An arm has to carry an exoskeleton's thigh cuff from behind the leg to a guide on its outer side, and let the cuff slide 50 mm fore and aft. With zero midway between the cuff's two M5 studs on its rear face, x outward and z forward, the studs stand 13 mm apart along x and project 18 mm to the rear; the guide is a channel 28.3 mm wide and 10 deep with its floor at x = 96, crossed by a 6 mm clamp rod that meets the arm between z = 89 and 139 and ends in a square nut, 10 x 10 x 5 mm, which mustn't stand proud. The cuff's rivets reach out to x = 84.4, and the limb pushes with 270 N fore and aft at rated torque, 600 N at peak, 44 mm along the leg from the arm's middle; 120 a year.

The arm is an L, 28 mm wide and 10 mm thick, milled from 7075-T6 plate. Its forward leg fills the channel's depth, with the inner face at x = 86, which passes the rivets by 1.6 mm. The corner has radii of 16 mm inside and 26 outside.

A slot 6.4 mm wide gives the rod its 50 mm of travel and stops it at both ends. Round it, a groove 10.4 mm wide and 5 deep in the inner face takes the square nut flush and keeps it from turning. The groove runs out at the tip, so the nut slides in from there.

The slotted section is the weakest. The rated push acts 91 mm to its side: 270 x 91 / 308 = 80 MPa. The 44 mm offset along the leg adds about 10. At peak that makes some 200 MPa, well within this alloy's yield. The two studs pass through plain 5.5 mm holes.

CAD program (build123d, mm):

```python
"""Thigh bracket. z = 0 is the arm's rear face; the cuff's rear face, the brief's zero, lies at z = 10."""

import math
from build123d import *

THIGH_CUFF_SET = (35, 0, 50)  # rearward
CALF_CUFF_SET = (30, 0, 40)  # rearward
CALF_CUFF_IN = (0, 0, 30)
CLEAR = {3: 3.4, 4: 4.5, 5: 5.5, 6: 6.6, 8: 8.4}
STUD_D = 6
STUD_SLOT = 6.4
HOUSE_IN = 25
PLATE_T = 8
HOUSE_OUT = HOUSE_IN + PLATE_T
WEB_Y = -45
BAR_T = 6
BAR_SUNK = 3
BAR_FLOOR = HOUSE_OUT - BAR_SUNK
BAR_FACE = BAR_FLOOR + BAR_T
SADDLE_FLOOR = 2
CALF_ARM_Z = -9
CUFF_FLAT = 22
CUFF_SHELL_T = 4
CUFF_R = {"Thigh": 64, "Calf": 57}
CUFF_INWARD = {"Thigh": 134, "Calf": 103}
BRACKET_WIDE, BRACKET_T, BRACKET_R, BRACKET_HOLES = 28, 10, 16, 13
CUFF_STUD, SQUARE_NUT = (5, 22), (10, 5)  # flush clinch stud; DIN 557 M6
UP = (Align.CENTER, Align.CENTER, Align.MIN)
CUT = Mode.SUBTRACT


def both_sides(points):
    """The points, then their mirror images across x = 0."""
    return [*points, *[(-x, *rest) for x, *rest in reversed(points)]]


def contour(*corners, mode=Mode.ADD):
    """Adds a polygon to the open sketch; a third number rounds that corner."""
    points, runs = [Vector(c[:2]) for c in corners], []
    for k, corner in enumerate(corners):
        here = points[k]
        back, on = (points[k - 1] - here).normalized(), (points[(k + 1) % len(points)] - here).normalized()
        radius, half = (corner[2] if len(corner) > 2 else 0), math.acos(max(-1, back.dot(on))) / 2
        reach = radius / math.tan(half)
        runs.append([here + back * reach, here + (back + on).normalized() * (radius / math.sin(half) - radius), here + on * reach] if radius else [here])
    edges = []
    for run, following in zip(runs, runs[1:] + runs[:1]):
        edges += [Edge.make_three_point_arc(*run)] if len(run) == 3 else []
        edges += [Edge.make_line(run[-1], following[0])] if (run[-1] - following[0]).length > 1e-6 else []
    add(Face(Wire(edges)), mode=mode)


def panel(x0, x1, y0, y1, radius=0, mode=Mode.ADD):
    contour((x0, y0, radius), (x1, y0, radius), (x1, y1, radius), (x0, y1, radius), mode=mode)


def stud_slot(a, b, stud=STUD_D, mode=CUT):
    """A slot whose ends stop a stud at a and at b."""
    a, b = Vector(a), Vector(b)
    with Locations((a + b) / 2):
        SlotOverall((b - a).length + stud, stud + STUD_SLOT - STUD_D, rotation=math.degrees(math.atan2((b - a).Y, (b - a).X)), mode=mode)


def disc(d, z0, z1, at=((0, 0),), mode=Mode.ADD):
    with Locations(*[(x, y, z0) for x, y in at]):
        Cylinder(d / 2, z1 - z0, align=UP, mode=mode)


def cuff_half(limb):
    return CUFF_FLAT / 2 + CUFF_R[limb]


limb = "Thigh"

face, stud, setting = (BAR_FACE + SADDLE_FLOOR, -WEB_Y, THIGH_CUFF_SET) if limb == "Thigh" else (CALF_ARM_Z - BRACKET_T, 0, CALF_CUFF_SET)
out, inward = CUFF_INWARD[limb] - face, CALF_CUFF_IN[2] if limb == "Calf" else 0
first = BRACKET_T + CUFF_SHELL_T + cuff_half(limb) + stud - setting[0]
heel, tip = -BRACKET_HOLES / 2 - inward - 8, first + setting[2] + 10
with BuildPart() as part:
    with BuildSketch(Plane.XZ):
        contour((heel, 0, 2), (out, 0, BRACKET_R + BRACKET_T), (out, tip, 2), (out - BRACKET_T, tip, 2), (out - BRACKET_T, BRACKET_T, BRACKET_R), (heel, BRACKET_T))
    extrude(amount=BRACKET_WIDE / 2, both=True)
    with BuildSketch(Plane.YZ.offset(out - BRACKET_T)):
        stud_slot((0, first), (0, first + setting[2]), mode=Mode.ADD)
    extrude(amount=BRACKET_T, mode=CUT)
    if inward:
        with BuildSketch():
            stud_slot((-BRACKET_HOLES / 2 - inward, 0), (BRACKET_HOLES / 2, 0), CUFF_STUD[0], Mode.ADD)
        extrude(amount=BRACKET_T, mode=CUT)
    else:
        disc(CLEAR[5], 0, BRACKET_T, both_sides([(BRACKET_HOLES / 2, 0)]), CUT)
        with BuildSketch(Plane.YZ.offset(out - BRACKET_T)):  # the square nut slides here, flush
            panel(-SQUARE_NUT[0] / 2 - 0.2, SQUARE_NUT[0] / 2 + 0.2, first - 8, tip + 5, 2.5)
        extrude(amount=SQUARE_NUT[1], mode=CUT)

result = part.part
```
